When curved work is fed freehand into a router bit, the user first rests it against a fixed post beside the bit. Please design that post.

It stands in a 12 mm plate. From the surface down there is a 6.2 mm bore, 2 deep, and then the flat end of a brass insert. The insert has a plain mouth 5.1 across and 2 deep, followed by 8 mm of M5 thread that ends at the plate's underside. A router base may sit against that underside, so nothing may stick out.

Work up to 25 mm high leans on the post with as much as 100 N sideways. The post must come out with an ordinary screwdriver when the fence is in use. Dry workshop. 10,000 a year.

Bending at the thread decides the material. With 100 N at 25 mm, the first engaged thread is 29 mm below the load and sees 2900 N·mm. An M5 core of 4.0 mm then carries about 460 MPa. I use 23MnB4 bolt steel hardened to class 10.9, which yields above 900 MPa.

The blank is cold headed, its top slotted and the thread rolled; after hardening it is zinc plated. The body is 6 mm across and stands 28 mm above the plate, with its lowest 2 mm in the bore. Its flat shoulder tightens on the brass.

The stud is 9.8 long, so it ends 0.2 mm inside the plate. A 1.2 mm neck under the shoulder is left at the rolling diameter, and the insert's plain mouth clears the thread's run-out. A slot 1 wide and 1.5 deep takes the screwdriver.

CAD program (FreeCAD, mm):

```python
"""Starting pin. Origin in its shoulder."""

import FreeCAD as App
import Part
from FreeCAD import Vector

EASE = 0.4
PIN_D = 6
PIN_H = 28
PIN_SINK = 2
M5, M5_PITCH, PIN_STUD, PIN_NECK, PIN_SLOT_W, PIN_SLOT_H = 5, 0.8, 9.8, 1.2, 1, 1.5
PIN_BLANK = M5 - 0.65 * M5_PITCH

r, stud, neck, top = PIN_D / 2, M5 / 2, PIN_BLANK / 2, PIN_SINK + PIN_H
pin = Part.makeCylinder(stud, PIN_STUD - PIN_NECK, Vector(0, 0, -PIN_STUD)).multiFuse([
    Part.makeCylinder(neck, PIN_NECK, Vector(0, 0, -PIN_NECK)),
    Part.makeCylinder(r, top - EASE),
    Part.makeCone(r, r - EASE, EASE, Vector(0, 0, top - EASE)),
])
slot = Part.makeBox(2 * PIN_D, PIN_SLOT_W, PIN_SLOT_H, Vector(-PIN_D, -PIN_SLOT_W / 2, top - PIN_SLOT_H))

result = pin.cut(slot)
Part.show(result)
```
